Upper body of a round floor robot. Datum: floor z = 0, body centre; front is -y; mm.
- Chassis: seam at z = 40, radius 160 behind, 151.5 in front, with a tongue 1.1 wide and 2 high. Six posts end at z = 60: (±68, -104), (±98, -16), (±52, 100).
- Bumper round the front: lip underside z = 78; it moves back 4.
- Lid, radius 88.4, sits on z = 76; magnets 6 x 3 at (±64, 0); tongue 16 x 1.5, 4 deep, at y = -78.
- Visible ring round the lid, z = 76 to 82, outer radius 116.2 behind and 109 in front, cut back to 94 round the control plate, with a finger notch of radius 17.5 round (0, 88.5); bosses at (±84, -52), (±78, 62).
- Dust bin 83 x 97 at the top, narrowing downward by 1° a side, corners rounded by 8 in front and 18 behind, centre y = 19.5, z = 28.5 to 72, lifts out.
- Control plate 1.8 thick, top z = 73.5, radii 94 to 114, ±40°; its circuit board's top is at z = 60.
- Controls in that plate: rocker switch, cut-out 19.2 x 13, at (0, -103.5); charging socket 9 x 11 at (-45.2, -92.6), the 11 along the radius, with a contact that stands out 1.6 on the side away from the middle; 5 mm lamps at (±24.9, -97.9). The board's screws are at (±60.5, -83.3).
- Battery at (-73, 80), foam on top to z = 56.4; hold it down.
- A hand presses 100 N on the lid.
- 60,000 a year, metallic grey.

One piece has to carry lid, ring and controls and to guide the bin, so it is moulded in ABS and painted. The wall is 2.2 mm with 1° draft, and everything opens up or down from the seam.

- The deck lies at z = 76. Behind, the rim rises round the ring; in front, the body steps in under the bumper.
- The bin's well has 0.5 mm of play and a 1.8 mm wall. It is open below, so that the bin can reach its seat.
- Inside corners behind the outer skin are rounded by only 0.5 mm, since thicker corners would sink and show through the paint.
- Six bosses reach down to the posts and take 2.9 mm screws from below, so no screw shows. The ring's screws also come from below.
- The control recess is open under each control, and two bosses hold the board at z = 60.
- Two ribs end at z = 54.9 and squeeze the battery's foam by 1.5 mm.
- The deck rises as a hollow dish behind the lid, where a finger reaches its edge.

The part in build123d (millimetres):

```python
"""Top shell."""

import math
from build123d import *

DRAFT = 1
FINE_DRAFT = 0.6
ROOT_ROUND = 0.5  # in the outer skin's inside corners; those under the deck, round well and recess, take half the wall
SIDES = (1, -1)  # left, right
PLAY = 0.2
BODY_R = 160
SEAM_Z, RIM_R = 40, 42  # the rim is a round about the seam of top shell and chassis
RIM_C, TOP_Z = BODY_R - RIM_R, SEAM_Z + RIM_R
DECK_Z = 76  # under ring and lid; it runs on as the ledge behind the bumper
DOME_C, DOME_R = 115.5, DECK_Z - SEAM_Z  # the body's front, inside the bumper
STEP = [(101, -41.5), (112, -29.3), (128, -21.6), (170, -11.6)]  # where the body steps in for the bumper: an arc, then a line
WALL, TRAY_WALL, RIB = 2.2, 2.4, 1.4  # shells, chassis, ribs
BELLY_Z = 12
FLOOR_Z = BELLY_Z + TRAY_WALL
TONGUE_W, TONGUE_H, TONGUE_PLAY = 1.1, 2, 0.15  # at the seams
RING_R = 116.2
RING_BORE_R = 89.2
RING_TOP = 2
RING_WALL = 1.6
SEAT_R = RING_R + 0.6
NOTCH_R, NOTCH_Y, DISH_R = 17.5, 88.5, (9, 16.5)  # the ring's finger notch, and foot and rim of the dish in it
LID_KEY, LID_KEY_Y, LID_KEY_H = (16, 1.5), -78, 4  # a tongue: the lid drops in only where magnets and finger lip lie right
MAGNET_D, MAGNET_H, MAGNET_AT = 6, 3, [(64, 0), (-64, 0)]
RECESS_R, RECESS_AZ, RECESS_ROUND = (94.2, 114), 40.4, 8
FASCIA_Z = 73.5
FASCIA_T = 1.8
RECESS_Z = FASCIA_Z - FASCIA_T
JACK_R, JACK_AZ, JACK_SIZE, JACK_NOTCH = 103, -26, (9, 11, 13), (3, 4.5)
LAMP_R = 101
LAMP_AZ = 14.3
LAMP_D = 5
ROCKER_Y = -103.5
ROCKER_CUT = (19.2, 13)
SHELL_SCREW = (2.9, 13, 5.5, 2.4)
COVER_SCREW = (2.2, 6.5, 4.2, 1.83)
SMALL_BOSS_D = 5.2
SHELL_BOSS_D = 7
POSTS = [(s * x, y) for x, y in ((68, -104), (98, -16), (52, 100)) for s in SIDES]  # the six screws of the shell
POST_Z = 60
RING_SCREWS = [(s * x, y) for x, y in ((84, -52), (78, 62)) for s in SIDES]
RING_SCREW_Z = DECK_Z - 2  # a spot face, which leaves the screws two diameters of thread
BIN = (83, 97)
BIN_Y = 19.5
BIN_TOP_Z = 72
BIN_ROUND = (8, 18)  # front and rear corners: back to front it stops on the deck
WELL_PLAY, WELL_WALL, WELL_Z = 0.5, 1.8, 30
BATTERY = (68, 19, 37)
BATTERY_AT = (-73, 80)
PAD = (44, 12, 5)
PAD_SQUEEZE = 1.5
BATTERY_RIBS = [(BATTERY_AT[0] + x, BATTERY_AT[1]) for x in (-2, 14)]
PANEL_TOP_Z = FASCIA_Z - 0.5 - JACK_SIZE[2]
PANEL_SCREWS_AT = [(103, -36), (103, 36)]
UP = (Align.CENTER, Align.CENTER, Align.MIN)
CENTRE = [(0, 0)]


def tan(degrees):
    return math.tan(math.radians(degrees))


def polar(radius, angle):
    return radius * math.cos(math.radians(angle)), radius * math.sin(math.radians(angle))


def round_body(radius, azimuth):
    return polar(radius, azimuth - 90)


def flipped(point):
    return -point[0], point[1]


def level(z):
    return Plane.XY.offset(z)


def pilot(screw):
    return round(0.8 * screw[0], 1)


def clearance(screw):
    return screw[0] + 0.3


def post(d, z0, z1, places=CENTRE, draft=FINE_DRAFT, mode=Mode.ADD):
    """Round posts, d across at z0, that narrow toward z1."""
    height = abs(z1 - z0)
    with Locations(*[Location((x, y, z0), (0 if z1 > z0 else 180, 0, 0)) for x, y in places]):
        if draft:
            Cone(d / 2, d / 2 - height * tan(draft), height, align=UP, mode=mode)
        else:
            Cylinder(d / 2, height, align=UP, mode=mode)


def bore(d, z0, z1, places=CENTRE, draft=0):
    post(d, z0, z1, places, draft, Mode.SUBTRACT)


def drafted(height, draft=DRAFT, mode=Mode.ADD, sketch=None):
    """Extrudes a level sketch up or down, narrowing by the draft."""
    way, solids = math.copysign(1, height), []
    for solid in extrude(sketch, abs(height), dir=(0, 0, way), mode=Mode.PRIVATE).solids():
        box = solid.bounding_box()
        walls = [face for face in solid.faces() if abs(face.normal_at().Z) < 0.5]
        solids.append(solid.draft(walls, Plane((0, 0, box.min.Z if way > 0 else box.max.Z), z_dir=(0, 0, way)), draft) if draft else solid)
    add(solids, mode=mode)


def block(size, z0, z1, places=CENTRE, corner=0, draft=FINE_DRAFT, mode=Mode.ADD, grow=0):
    """Rectangular pads or pockets, of that size at z0, that narrow toward z1. Places are points or Locations."""
    with BuildSketch(level(z0)) as plan:
        with Locations(*places):
            if corner:
                RectangleRounded(size[0] + 2 * grow, size[1] + 2 * grow, corner + grow)
            else:
                Rectangle(size[0] + 2 * grow, size[1] + 2 * grow)
    drafted(z1 - z0, draft, mode, plan.sketch)


def inside_corners(part):
    """The edges at which two faces meet in a sharp inside corner."""
    normals, corners = {}, ShapeList()
    for face in part.faces():
        for edge in face.edges():
            normal = face.normal_at(edge @ 0.5)
            if edge in normals and normal.cross(normals[edge]).dot(edge % 0.5) < -0.3:
                corners.append(edge)
            normals[edge] = normal
    return corners


def corners_at(part, z):
    """The inside corners that lie at that height."""
    return inside_corners(part).filter_by(lambda edge: all(abs((edge @ t).Z - z) < 0.01 for t in (0, 0.5, 1)))


def sector(r0, r1, az0, az1, corner=0):
    """Part of a ring round the body's centre."""
    middle = (az0 + az1) / 2
    with BuildSketch() as plan:
        with BuildLine():
            for r in (r0, r1):
                ThreePointArc(*[round_body(r, az) for az in (az0, middle, az1)])
            for az in (az0, az1):
                Line(round_body(r0, az), round_body(r1, az))
        make_face()
        if corner:
            fillet(plan.vertices(), corner)
    return plan.sketch


JACK_PLACE = Pos(*round_body(JACK_R, JACK_AZ)) * Rot(0, 0, JACK_AZ)
LAMPS = [round_body(LAMP_R, s * LAMP_AZ) for s in SIDES]
PANEL_SCREWS = [round_body(*at) for at in PANEL_SCREWS_AT]


def dome(centre, radius):
    """A disc on the seam whose rim is a quarter round."""
    with BuildPart() as body:
        with BuildSketch(Plane.YZ):
            with BuildLine():
                Polyline((centre, SEAM_Z + radius), (0, SEAM_Z + radius), (0, SEAM_Z), (centre + radius, SEAM_Z))
                CenterArc((centre, SEAM_Z), radius, 0, 90)
            make_face()
        revolve(axis=Axis.Z)
    return body.part


def rear_plan(inset=0):
    """All that lies behind the step."""
    a, b, c, d = [(x, y + 1.1 * inset) for x, y in STEP]
    with BuildSketch() as plan:
        with BuildLine():
            ThreePointArc(a, b, c)
            Polyline(c, d, (d[0], d[0]), (-d[0], d[0]), flipped(d), flipped(c))
            ThreePointArc(flipped(c), flipped(b), flipped(a))
            Polyline(flipped(a), (0, a[1] - 20), a)
        make_face()
    return plan.sketch


def recess_plan(grow=0, outer=RECESS_R[1]):
    spread = RECESS_AZ + math.degrees(grow / JACK_R)
    return sector(RECESS_R[0] - grow, outer + grow, -spread, spread, RECESS_ROUND + grow)


def shell_body(inset=0):
    with BuildPart() as body:
        add(dome(RIM_C, RIM_R - inset))
        drafted(RIM_R + 1, DRAFT, Mode.INTERSECT, Pos(0, 0, SEAM_Z) * rear_plan(inset))
        bore(2 * (SEAT_R + inset), TOP_Z, SEAM_Z - 1, draft=DRAFT)
        add(dome(DOME_C, DOME_R - inset))
    return body.part


def bin_plan(z, grow=0):
    with BuildSketch(level(z)) as plan:
        with Locations((0, BIN_Y)):
            Rectangle(BIN[0] + 2 * grow, BIN[1] + 2 * grow)
        for end, corner in zip((0, -1), BIN_ROUND):
            fillet(plan.vertices().group_by(Axis.Y)[end], corner + grow)
    return plan.sketch


def bin_well(grow, z0, z1, mode=Mode.ADD):
    """The bin's outline, grown, on the draft of its walls."""
    drafted(z1 - z0, DRAFT, mode, bin_plan(z0, grow + (z0 - BIN_TOP_Z) * tan(DRAFT)))


def seam_tongues(grow=0, inward=0, mode=Mode.ADD):
    for r, az0, az1 in ((BODY_R, 88, 272), (DOME_C + DOME_R, -78, 78)):
        plan = sector(r - TRAY_WALL - inward, r - TRAY_WALL + TONGUE_W + grow, az0 - grow, az1 + grow)
        drafted(TONGUE_H + grow, 0, mode, Pos(0, 0, SEAM_Z) * plan)


def finger_dish(inset=0, lower=0):
    """The deck rises into the ring's notch as a hollow cone."""
    foot, height = DECK_Z - lower, TOP_Z - DECK_Z - 0.5
    with BuildPart() as dish:
        with BuildSketch(level(foot - 0.5)) as plan:
            with Locations((0, NOTCH_Y)):
                Circle(NOTCH_R - PLAY - inset)
            Circle(RING_BORE_R + inset, mode=Mode.SUBTRACT)
        drafted(height + 0.5, sketch=plan.sketch)
        with Locations((0, NOTCH_Y, foot)):
            Cone(*DISH_R, height, align=UP, mode=Mode.SUBTRACT)
    return dish.part


under, recess_under = DECK_Z - WALL, RECESS_Z - RING_TOP
with BuildPart() as shell:
    add(shell_body())
    fillet(inside_corners(shell.part), ROOT_ROUND)  # deep in the gaps to ring and bumper
    add(shell_body(WALL), mode=Mode.SUBTRACT)
    fillet(inside_corners(shell.part).filter_by(lambda edge: edge.length > 4 * WALL), ROOT_ROUND)  # no larger, or the painted face sinks
    seam_tongues(TONGUE_PLAY, 1, Mode.SUBTRACT)
    add(finger_dish())
    add(finger_dish(RING_WALL, WALL), mode=Mode.SUBTRACT)  # cored from below
    # control recess, open under each control
    drafted(recess_under - under - 0.5, DRAFT, sketch=Pos(0, 0, under + 0.5) * recess_plan(RING_TOP))
    drafted(RECESS_Z - DECK_Z, DRAFT, Mode.SUBTRACT, Pos(0, 0, DECK_Z) * recess_plan())
    block((ROCKER_CUT[0] + 4, ROCKER_CUT[1] + 1), recess_under, RECESS_Z, [(0, ROCKER_Y)], 1, 0, Mode.SUBTRACT)
    block((JACK_SIZE[0] + JACK_NOTCH[0], JACK_SIZE[1]), recess_under, RECESS_Z, [JACK_PLACE * Pos(-JACK_NOTCH[0] / 2, 0)], 0, 0, Mode.SUBTRACT, 0.5)
    bore(LAMP_D + 2, recess_under, RECESS_Z, LAMPS)
    post(SMALL_BOSS_D, recess_under, PANEL_TOP_Z, PANEL_SCREWS)
    bore(pilot(COVER_SCREW) + 0.1, PANEL_TOP_Z, recess_under, PANEL_SCREWS, FINE_DRAFT)
    # well for the bin
    bin_well(WELL_PLAY + WELL_WALL, under, WELL_Z)
    fillet(corners_at(shell.part, under), WALL / 2)
    bin_well(WELL_PLAY, DECK_Z, WELL_Z, Mode.SUBTRACT)
    # pocket for the lid's tongue
    pocket, pocket_z = (LID_KEY[0] + 2 * PLAY, LID_KEY[1] + 2), DECK_Z - LID_KEY_H - 0.5
    block(pocket, under, pocket_z - RIB, [(0, LID_KEY_Y)], draft=DRAFT, grow=RIB)
    block(pocket, DECK_Z, pocket_z, [(0, LID_KEY_Y)], draft=DRAFT, mode=Mode.SUBTRACT)
    # bosses, magnet seats and the ribs that hold the battery down
    post(SHELL_BOSS_D, under + 0.2, POST_Z, POSTS)
    bore(pilot(SHELL_SCREW) + 0.1, POST_Z, under - 1, POSTS, FINE_DRAFT)
    bore(clearance(COVER_SCREW), under - 1, DECK_Z, RING_SCREWS)
    bore(SMALL_BOSS_D, under - 1, RING_SCREW_Z, RING_SCREWS)
    post(MAGNET_D + 3.4, under, DECK_Z - MAGNET_H - 1.6, MAGNET_AT)
    bore(MAGNET_D + 0.1, DECK_Z, DECK_Z - MAGNET_H, MAGNET_AT)
    block((RIB + 0.3, PAD[1]), under + 0.5, FLOOR_Z + BATTERY[2] + PAD[2] - PAD_SQUEEZE, BATTERY_RIBS)

result = shell.part
```
